Design the underbody of a flywheel toy car, 200,000 a year, pressed down with 20 N; heights are from the floor, x and y from the vertical centre line. Two 1.5 mm axles lie at y = ±9, 6 high, with 12 mm wheels from 9.25 to 12.7 out; the front one carries an 8 mm crown gear from x = −1.45 to −7.8, to be guided endwise within 0.2, and above its middle sits a pin's head, 2.6 across, from 6.95 to 8.2. A bearing cup, 3 across and 4.5 long, stands central with its mouth at 9.7; a gear cover lands at 6.8 with 1.76 mm dowels at x = −11.2 and 12 and 3.6 mm tongues over the axles; a dome 40 across inside, keyed 1 mm wide at the rear, takes two 1.7 mm screws from below at x = ±16.8; and another car's 3.5 mm ball-ended peg must turn freely under the centre.

The part is a deck with a gear case hanging from it, moulded in ABS. The 1.0 mm deck, 39.8 across, spigots into the dome and is cut away round the wheels. The case has 1.1 mm sides, because they carry the axles in 1.65 mm slots. The slots open upward, so the axles drop in and the mould needs no slides.

Only the crown gear's side gets a deep well. Its radius of 5.2 leaves 0.8 to the floor. A saddle straddles the front axle: its side stops the gear's nose, and its top holds the pin's head.

The cup's seat stands on a cross of ribs, directly over a socket for the peg, with 1.5 of plastic between them. The socket is 4.6 across under a roof of radius 4, so a ball of radius 1.75 rolls in it and does not jam. Rings shroud the screw heads. One round hole and one slot take the dowels, so small errors in their spacing do no harm.

The model, in CadQuery:

```python
"""Chassis."""

from math import hypot, radians, sqrt, tan
import cadquery as cq

DRAFT = 1
SLOPE = tan(radians(DRAFT))
WALL, CASE_WALL = 1.0, 1.1  # CASE_WALL: the sides of the gear case, which carry the axles
LEAD_IN, ROOT_R = 0.3, 0.3
PRESS = 0.02
FIT, SNUG = 0.1, 0.04  # room a side for the free fits; play of the locating fits
SHELL_R = 22.5
RIM_Z = 5.8
KEY_Y = 18.6
AXLE_D = 1.5
AXLE_PLAY = 0.15
WHEEL_D = 12
WHEEL_W = 3.3
WHEEL_X = 9.4
AXLE_Y, AXLE_Z = 9, WHEEL_D / 2
END_PLAY = 0.1  # between a gear and a thrust face
BEVEL_TOE = 2.3
PIN_HEAD_D = 2.6
PIN_HEAD_H = 1.25
PIN_Z = AXLE_Z + BEVEL_TOE - END_PLAY - PIN_HEAD_H
CUP_D = 3
CUP_LENGTH = 4.5
WELL_R = 5.2  # the belly round the crown gear
TUB_X, TUB_Y, TUB_Z, TUB_FLOOR, TUB_WALL = 9, AXLE_Y + WELL_R, 3.2, 1.2, 0.95
DECK_R, DECK_TOP, GATE_FLAT = 19.9, RIM_Z + WALL, 0.5
WHEEL_ROOM = 0.6
SOCKET_D, SOCKET_ROOF_R, SOCKET_Z, SOCKET_TOP, SOCKET_DRAFT = 4.6, 4, 1.8, 3.7, 5
SEAT_BOSS_D, LOWER_SEAT_Z, KEEL_REACH = 5, 9.7, 7
NOTCH_Z = 6.3
SADDLE_D, SADDLE_TOP, SADDLE_X = 5.4, 8.1, 1.25  # SADDLE_X: the thrust face for the crown gear's nose
SCREW_X, SCREW_HOLE_D, HEAD_ROOM_D, HEAD_ROOM_H = 16.8, 2.1, 4, 1.6
RIB = 1.0
EAR_W = 4.6
DOWEL_D = 1.8
DOWEL_X = (-11.2, 12)
TONGUE_W = 3.6
BEARING_D, BEARING_Z = AXLE_D + AXLE_PLAY, DECK_TOP - (AXLE_D + AXLE_PLAY) / 2
SCREWS = [(side * SCREW_X, 0) for side in (-1, 1)]
DOWELS = [(x, 0) for x in DOWEL_X]
RIB_Y = (EAR_W - RIB) / 2 - FIT


def post(diameter, start, end, draft=DRAFT):
    """A round boss that has this diameter at its free end and grows toward its start."""
    root_r = diameter / 2 + abs(end - start) * tan(radians(draft))
    return (
        cq.Workplane("XZ")
        .polyline([(0, start), (root_r, start), (diameter / 2, end), (0, end)])
        .close()
        .revolve(360, (0, 0, 0), (0, 1, 0))
    )


def bore(diameter, mouth, floor, lead_in=LEAD_IN):
    """A hole along z that has this diameter at its floor, with a chamfer at its mouth."""
    way = 1 if floor > mouth else -1
    radius = diameter / 2
    return (
        cq.Workplane("XZ")
        .polyline([(0, mouth), (radius + lead_in, mouth), (radius, mouth + way * lead_in), (radius, floor), (0, floor)])
        .close()
        .revolve(360, (0, 0, 0), (0, 1, 0))
    )


def drafted_block(x0, x1, y0, y1, top, bottom):
    """A block that has these sizes at its top and narrows downward."""
    return (
        cq.Workplane("XY", origin=((x0 + x1) / 2, (y0 + y1) / 2, top))
        .workplane(invert=True)
        .rect(x1 - x0, y1 - y0)
        .extrude(top - bottom, taper=DRAFT)
    )


def tub(skin, top):
    """The gear case under the deck, with the crown gear's well: skin 0 gives its outside, 1 its inside."""
    side, radius = TUB_X - skin * CASE_WALL, WELL_R - skin * TUB_WALL
    end = AXLE_Y + radius
    case = (
        cq.Workplane("YZ")
        .moveTo(-end, AXLE_Z + WELL_R)
        .lineTo(-end, AXLE_Z)
        .tangentArcPoint((-AXLE_Y, AXLE_Z - radius), relative=False)
        .lineTo(AXLE_Y, AXLE_Z - radius)
        .tangentArcPoint((end, AXLE_Z), relative=False)
        .lineTo(end, AXLE_Z + WELL_R)
        .close()
        .extrude(TUB_X + 1, both=True)
        .intersect(drafted_block(-side, side, -TUB_Y - 1, TUB_Y + 1, DECK_TOP, TUB_Z + skin * TUB_FLOOR))
        .faces("<Z")
        .edges()
        .fillet(ROOT_R + (1 - skin) * WALL)
    )
    well_x = -skin * (SADDLE_X + (SADDLE_TOP - DECK_TOP) * SLOPE)
    well = (
        cq.Workplane("YZ")
        .center(-AXLE_Y, AXLE_Z)
        .circle(radius)
        .extrude(TUB_X + 1, both=True)
        .intersect(drafted_block(-side, well_x, -TUB_Y - 1, 0, DECK_TOP, 0))
    )
    below = cq.Workplane("XY").box(2 * SHELL_R, 2 * SHELL_R, top, centered=(True, True, False))
    return case.union(well).intersect(below)


def socket():
    """A wide, drafted pocket under a shallow spherical roof."""
    roof_z = SOCKET_TOP - SOCKET_ROOF_R
    eaves = roof_z + sqrt(SOCKET_ROOF_R ** 2 - SOCKET_D ** 2 / 4)
    mouth_r = SOCKET_D / 2 + (eaves - SOCKET_Z) * tan(radians(SOCKET_DRAFT))
    return (
        cq.Workplane("XZ")
        .moveTo(0, SOCKET_TOP)
        .threePointArc((SOCKET_D / 4, roof_z + sqrt(SOCKET_ROOF_R ** 2 - SOCKET_D ** 2 / 16)), (SOCKET_D / 2, eaves))
        .lineTo(mouth_r, SOCKET_Z)
        .lineTo(0, SOCKET_Z)
        .close()
        .revolve(360, (0, 0, 0), (0, 1, 0))
    )


notch_w, notch_l = WHEEL_X + WHEEL_W + WHEEL_ROOM - TUB_X, WHEEL_D + 2 * WHEEL_ROOM
socket_boss_d = SOCKET_D + 2 * CASE_WALL
floor_z = TUB_Z + TUB_FLOOR

# Deck: it spigots into the dome, and is open for the wheels
chassis = (
    cq.Workplane("XY", origin=(0, 0, RIM_Z))
    .circle(DECK_R)
    .extrude(WALL)
    .rarray(2 * TUB_X + notch_w, 2 * AXLE_Y, 2, 2)
    .rect(notch_w, notch_l)
    .cutBlind(WALL)
    .edges("|Z")
    .filter(lambda e: hypot(e.Center().x, e.Center().y) > DECK_R - FIT and abs(e.Center().y) > AXLE_Y)
    .fillet(WALL / 2)
    # The notch for the dome's key
    .pushPoints([(0, KEY_Y - 2 * FIT + SHELL_R / 2)])
    .rect(RIB + 4 * FIT, SHELL_R)
    .cutBlind(WALL)
    # A flat keeps the gate's scar off the dome
    .pushPoints([(0, GATE_FLAT - DECK_R - WALL / 2)])
    .rect(DECK_R, WALL)
    .cutBlind(WALL)
)
chassis = chassis.union(tub(0, RIM_Z)).union(post(socket_boss_d, TUB_Z + FIT, SOCKET_Z, SOCKET_DRAFT))

# Rings shroud the screw heads, and ribs tie them to the tub
for x, y in SCREWS:
    chassis = chassis.union(post(HEAD_ROOM_D + 2 * RIB, RIM_Z, RIM_Z - HEAD_ROOM_H).translate((x, y, 0)))
chassis = (
    chassis.rarray(TUB_X + SCREW_X - WALL, 2 * RIB_Y, 2, 2)
    .rect(SCREW_X - TUB_X, TUB_FLOOR)
    .extrude(-HEAD_ROOM_H)
    .pushPoints(SCREWS)
    .circle(HEAD_ROOM_D / 2)
    .cutBlind(-HEAD_ROOM_H)
    .pushPoints(SCREWS)
    .circle(SCREW_HOLE_D / 2)
    .cutBlind(WALL)
    # A hole places the gear cover, and a slot clocks it
    .pushPoints(DOWELS[:1])
    .circle(DOWEL_D / 2)
    .cutBlind(WALL)
    .pushPoints(DOWELS[1:])
    .slot2D(4 * FIT + DOWEL_D, DOWEL_D)
    .cutBlind(WALL)
    .cut(tub(1, DECK_TOP))
)

# The seat of the lower bearing cup, in line with the socket, on a cross of ribs
chassis = (
    chassis.union(post(SEAT_BOSS_D, floor_z, LOWER_SEAT_Z))
    .edges("%CIRCLE")
    .filter(
        lambda e: hypot(e.Center().x, e.Center().y) < 0.01
        and min(abs(e.Center().z - floor_z), abs(e.Center().z - TUB_Z)) < 0.01
    )
    .fillet(ROOT_R)
)
front_rib = WELL_R - SADDLE_D / 2
cross = (
    cq.Sketch()
    .rect(2 * TUB_X - CASE_WALL, CASE_WALL)
    .rect(CASE_WALL, 2 * KEEL_REACH)
    .push([(0, TUB_WALL / 2 - TUB_Y + front_rib / 2)])
    .rect(CASE_WALL, front_rib)
    .clean()
)
chassis = (
    chassis.union(cq.Workplane("XY", origin=(0, 0, floor_z)).placeSketch(cross).extrude(DECK_TOP - floor_z))
    .cut(bore(CUP_D - PRESS, LOWER_SEAT_Z, LOWER_SEAT_Z - CUP_LENGTH))
    .cut(socket())
)

# The saddle straddles the front axle, stops the crown gear's nose and holds the head of the gear pin
axle_gap = (
    cq.Workplane("YZ")
    .center(-AXLE_Y, SADDLE_TOP)
    .slot2D(2 * (SADDLE_TOP - BEARING_Z) + BEARING_D + 2 * FIT, BEARING_D + 2 * FIT, 90)
    .extrude(SADDLE_D, both=True)
)
saddle = (
    post(SADDLE_D, floor_z, SADDLE_TOP)
    .cut(bore(PIN_HEAD_D + SNUG, SADDLE_TOP, PIN_Z - FIT, LEAD_IN / 2))
    .translate((0, -AXLE_Y, 0))
    .cut(drafted_block(-TUB_X, -SADDLE_X, -TUB_Y, 0, SADDLE_TOP, 0))
    .cut(axle_gap)
)
chassis = chassis.union(saddle)

# Slots guide the axles, under notches for the cover's tongues
axles = [(-AXLE_Y, DECK_TOP), (AXLE_Y, DECK_TOP)]
case_side = cq.Workplane("YZ", origin=(TUB_X - CASE_WALL - FIT, 0, 0))
slots = case_side.pushPoints(axles).slot2D(2 * BEARING_D, BEARING_D, 90).extrude(CASE_WALL + 2 * FIT, combine=False)
notches = (
    case_side.pushPoints(axles)
    .rect(TONGUE_W + 4 * FIT, 2 * (DECK_TOP - NOTCH_Z))
    .extrude(CASE_WALL + 2 * FIT, combine=False)
)
for x in (0, CASE_WALL - 2 * TUB_X):
    chassis = chassis.cut(slots.translate((x, 0, 0))).cut(notches.translate((x, 0, 0)))

result = chassis
```
